What's wanted is the outer wall of a housing that stands on a robot's wrist and covers a small motor and its gears. A round floor and a round lid, both 93.9 mm in diameter, close its ends; the floor is 8 mm thick, the lid 6, and they're 122 mm apart over their outer faces. Each has four M2.5 threads in its rim, at 90°, 3.5 mm above the floor's underside and 3 mm below the lid's top. Inside, a bridge 88 mm across carries the motor, so the wall bears no load but its own weight and the lid's. A wafer's edge passes 70 mm from the housing's axis, and nothing should come nearer to it than 5 mm. The wall must wipe clean and come off for service. Output is 150 robots a year, one wall each.

The wall rides at the far end of the arm, where every gram costs speed, and it carries almost nothing. It's therefore a plain tube of 6061-T6, 98 mm outside and 94 inside, which weighs about 200 g. It stays 21 mm from the wafer's edge.

The 94 mm bore slides over floor and lid with 0.1 mm of play and clears the bridge by 3 mm. With the four lower screws out, tube and lid lift off together and leave the motor standing on its bridge.

Rolled sheet would leave a seam to collect dirt. Turning from tube gives a round wall without one, and for 150 a year it needs no tooling. The tube is 122 mm long, so it ends flush with both faces.

Eight 2.9 mm holes, four at each end, match the M2.5 threads. All rims are broken by 0.3 mm, and the surface is anodised, so it wipes clean and doesn't flake as paint can.

CAD program (CadQuery, mm):

```python
"""Wrist can."""

import cadquery as cq

CAN_R = 49
CAN_Z0 = 632
CAN_Z1 = 754
CAN_T = 2
CAN_SCREW_ZS = (635.5, 751)
CLEAR = {2.5: 2.9, 3: 3.4, 4: 4.5, 5: 5.5, 6: 6.6}

height = CAN_Z1 - CAN_Z0
can = (
    cq.Workplane("XY")
    .circle(CAN_R)
    .circle(CAN_R - CAN_T)
    .extrude(height)
    .edges("%CIRCLE")
    .chamfer(0.3)
)

for plane in ("XZ", "YZ"):
    holes = (
        cq.Workplane(plane)
        .pushPoints([(0, z - CAN_Z0) for z in CAN_SCREW_ZS])
        .circle(CLEAR[2.5] / 2)
        .extrude(CAN_R + 1, both=True)
    )
    can = can.cut(holes)

result = can
```
